In a small servo this gear idles on the shaft of a slower gear and links two meshes. Zero height is the bronze thrust face below it; sizes in mm.

- Shaft: 1.67 across, ground, with a 0.15 radius where it meets the slower gear's wheel, turning the same way at 280 rpm.
- The slower gear's wheel closes the space above, at 1.63; its own end float takes that from 1.60 to 1.70.
- Driven by a pinion of 9 teeth, module 0.2, 20°, shift +0.45, centres 5.4, height −0.17 to 0.66. Reduction 45:9.
- Drives a wheel of 50 teeth, module 0.2, 20°, shift +0.11, centres 6.65, height 0.73 to 1.43. Reduction 50:15.
- Thrust face: 2.8 across.
- Surrounding wall: 4.8 from the axis.
- Hub of the 50-tooth wheel: 3.8 across, height −0.17 to 0.73, so its side is 4.75 from this gear's axis.
- Duty: 66 mN m at stall, 1,840 rpm, greased.
- Gear hobs of this module are not available.
- Quantity: 10,000 a year.

The load at stall is 66 mN m on a pinion of about 1.5 mm working radius, or 43 N on a tooth 0.7 mm wide. That calls for hardened steel: 16MnCr5, metal injection moulded with both sets of teeth in one piece, since they can't be hobbed.

The 45-tooth wheel is 0.5 mm thick and 9.2 mm over its tips, 0.2 mm inside the wall and 0.15 mm clear of the driven wheel's hub. The 15-tooth pinion is shifted out by 0.7 module. That fills the 6.65 mm centres and leaves more metal between the roots and the 1.7 mm bore. Its flanks are cut 0.95 module deep, so the big wheel's tips clear the round roots.

The gear is 1.57 mm high in a 1.63 mm space, so it floats by 0.06 mm, or by 0.03 to 0.13 mm as the slower gear shifts in its own float. The bore is broached before hardening, with 0.03 mm of play on the shaft. Its 0.15 mm chamfers clear the radius at the root of the shaft and still leave a thrust ring from 2.0 to 2.8 mm across.

The part in build123d (millimetres):

```python
"""First gear. Origin: the wheel's underside, which runs 0.03 above the bronze thrust face at mid-float."""

from collections import namedtuple
from math import acos, cos, degrees, pi, radians, sin, tan
from build123d import *

LEAD_IN = 0.15  # chamfer at each end of the bore
FLOAT = 0.03  # end float at a thrust face
OUTPUT_X, MOTOR_X = -5.75, 5.15
MAIN_CENTRES, PIN_CENTRES, MOTOR_CENTRES = 6.65, 5.4, 3.1  # driven wheel to this gear, this gear to its driving pinion, that pinion to the motor
THIRD_X = OUTPUT_X + MAIN_CENTRES
PIN_BEARING = acos((PIN_CENTRES ** 2 + (MOTOR_X - THIRD_X) ** 2 - MOTOR_CENTRES ** 2) / (2 * PIN_CENTRES * (MOTOR_X - THIRD_X)))
FIRST_TO_PIN = degrees(PIN_BEARING)
Gear = namedtuple("Gear", "module teeth shift addendum depth angle backlash")
PINION_ADDENDUM, WHEEL_ADDENDUM, FLANK_DEPTH = 0.9, 0.95, 0.85  # in modules
FIRST_FLANK_DEPTH = 0.95


def involute(angle):
    return tan(angle) - angle


def stage(module, pinion_teeth, wheel_teeth, centres, shift, angle, backlash, pinion_depth=FLANK_DEPTH):
    """Pinion and wheel of one mesh; the wheel takes the shift that the centres leave."""
    teeth, rack = pinion_teeth + wheel_teeth, radians(angle)
    working = acos(module * teeth / 2 * cos(rack) / centres)
    both = (involute(working) - involute(rack)) * teeth / (2 * tan(rack))
    return Gear(module, pinion_teeth, shift, PINION_ADDENDUM, pinion_depth, rack, backlash), Gear(module, wheel_teeth, both - shift, WHEEL_ADDENDUM, FLANK_DEPTH, rack, backlash)


INPUT_PINION, FIRST_WHEEL = stage(0.2, 9, 45, PIN_CENTRES, 0.45, 20, 0.03)
FIRST_PINION, SECOND_WHEEL = stage(0.2, 15, 50, MAIN_CENTRES, 0.7, 20, 0.02, FIRST_FLANK_DEPTH)
FIRST_FACE = 0.5
SECOND_FACE = 0.7
WHEEL_GAP = 0.2  # between one wheel and the next above it; the end floats take 0.13 of it at most
FIRST_BORE = 1.7
DECK_Z = 18.6
FLANGE_H = 0.2
FIRST_Z = DECK_Z + FLANGE_H + FLOAT
SECOND_Z = FIRST_Z + FIRST_FACE + WHEEL_GAP
THIRD_Z = SECOND_Z + SECOND_FACE + WHEEL_GAP
FIRST_H = THIRD_Z - FLOAT - FIRST_Z
DOWN = (Align.CENTER, Align.CENTER, Align.MAX)


def rim(part, z, radius):
    """The round edges of that radius at height z."""
    return [e for e in part.edges().filter_by(GeomType.CIRCLE) if abs(e.radius - radius) < 1e-4 and abs(e.arc_center.Z - z) < 1e-4]


def gear_outline(gear, turn=0):
    """Involute teeth with round roots; the first tooth points along x, turned by that many degrees."""
    pitch_r = gear.module * gear.teeth / 2
    base_r = pitch_r * cos(gear.angle)
    tip_r = pitch_r + gear.module * (gear.addendum + gear.shift)
    foot_r = pitch_r - gear.module * (gear.depth - gear.shift)
    thickness = gear.module * (pi / 2 + 2 * gear.shift * tan(gear.angle)) - gear.backlash / 2
    start_r = max(base_r, foot_r)

    def pressure(r):
        return acos(min(base_r / r, 1))

    def half_angle(r):
        return thickness / (2 * pitch_r) + involute(gear.angle) - involute(pressure(r))

    def flank(r, middle, side):
        return r * cos(middle + side * half_angle(r)), r * sin(middle + side * half_angle(r))

    radii = [start_r + (tip_r - start_r) * (k / 4) ** 1.5 for k in range(5)]
    step, lean = 2 * pi / gear.teeth, half_angle(foot_r) - pressure(foot_r)
    with BuildLine() as tooth:
        for side in (-1, 1):
            Spline(*[flank(r, 0, side) for r in radii])
            if foot_r < base_r:
                Line(flank(foot_r, 0, side), flank(base_r, 0, side))
        ThreePointArc(flank(tip_r, 0, -1), (tip_r, 0), flank(tip_r, 0, 1))
        TangentArc(flank(foot_r, 0, 1), flank(foot_r, step, -1), tangent=(-cos(lean), -sin(lean)))
    with BuildSketch() as outline:
        make_face([place * edge for place in PolarLocations(0, gear.teeth, turn).local_locations for edge in tooth.edges()])
    return outline.sketch


def pinion_outline(gear, toward):
    """A pinion that shows a gap in that direction, where its wheel shows a tooth."""
    return gear_outline(gear, toward + 180 / gear.teeth)


wheel_teeth = gear_outline(FIRST_WHEEL, FIRST_TO_PIN)
face = FIRST_FACE
pinion_teeth = pinion_outline(FIRST_PINION, 180)
height = FIRST_H
bore = FIRST_BORE
lead_in = LEAD_IN
hub_d = 0
hub_h = 0

with BuildPart() as gear:
    extrude(wheel_teeth, face, dir=(0, 0, 1))
    extrude(pinion_teeth, height, dir=(0, 0, 1))
    if hub_h:
        Cylinder(hub_d / 2, hub_h, align=DOWN)
    Hole(bore / 2)
    chamfer(rim(gear, height, bore / 2) + rim(gear, -hub_h, bore / 2), lead_in)

result = gear.part
```
